In a resin tray, a plastic film 0.15 mm thick is clamped between a lower ring 3 mm thick and this piece, which lies on top. Both then go up into a recess in the tray's frame, 148.4 mm square with corners of radius 6, and 6.15 deep. Measured from the tray's middle, 24 screws stand 23 mm apart on a square of 138. Starting with the corners, every second one, M3, passes through into the frame; the others, also M3, come from below, clamp the film and end 6 mm above the lower ring's underside. The frame's lip, 124 mm square outside with corners of radius 10, presses the film down inside the ring and needs 2 mm of free film all round. A gasket above, from 124.6 to 132.6 square, must be pressed. The film pulls inward with about 1.5 N per mm. Eighty are needed a year.

A flat frame cut by laser from 3 mm sheet fills what the recess leaves above the film. I choose 5052 aluminium; anodised, it stands resin and washing.

The outside is 148 mm square, 0.2 clear on each side. The window is 128 square, which gives the film its 2 mm round the lip and still covers 2.3 mm of the gasket's width. The band is then 10 mm wide with the screws in its middle, so at least 2.9 mm stands beside each 3.4 mm hole, the least being at the rounded corners.

The twelve screws that pass through get those clearance holes from the laser. The other twelve holes are drilled and tapped M3 right through: the screws reach 2.85 mm into the 3, which is about five full turns of thread behind their chamfered tips. So the film can be clamped flat on the bench, without loose nuts, before the rings go into the frame.

The part in FreeCAD (millimetres):

```python
"""Upper ring."""

import FreeCAD as App
import Part
from FreeCAD import Vector

CLEARANCE = {3: 3.4, 4: 4.5, 5: 5.5, 6: 6.6}
TRAY_WINDOW = 120
TRAY_WINDOW_R = 8
RING_S = 148
RING_R = 6
RING_T = 3
RING_HOLE = 69
LIP_W = 2
RING_GAP = 2
RING_INSET = LIP_W + RING_GAP
RING_PLACES = [(x, y) for x in range(-3, 4) for y in range(-3, 4) if 3 in (abs(x), abs(y))]
RING_SCREWS, FILM_SCREWS = ([(x * RING_HOLE / 3, y * RING_HOLE / 3) for x, y in RING_PLACES if (x + y) % 2 == k] for k in (0, 1))  # the one set draws the rings into the frame, the other has clamped the film between them


def drilled(points, d, depth):
    """Holes up from z = 0."""
    return [Part.makeCylinder(d / 2, depth, Vector(x, y, 0)) for x, y in points]


def rounded_plate(size, r, t):
    """A square plate about the z axis, with its upright edges rounded."""
    plate = Part.makeBox(size, size, t, Vector(-size / 2, -size / 2, 0))
    upright = [e for e in plate.Edges if e.BoundBox.ZLength > t / 2]
    return plate.makeFillet(r, upright)


def round_window(by):
    return rounded_plate(TRAY_WINDOW + 2 * by, TRAY_WINDOW_R + by, RING_T)


ring = rounded_plate(RING_S, RING_R, RING_T).cut(round_window(RING_INSET))
ring = ring.cut(drilled(RING_SCREWS, CLEARANCE[3], RING_T))
ring = ring.cut(drilled(FILM_SCREWS, 3, RING_T))  # M3, through

result = ring
Part.show(result)
```
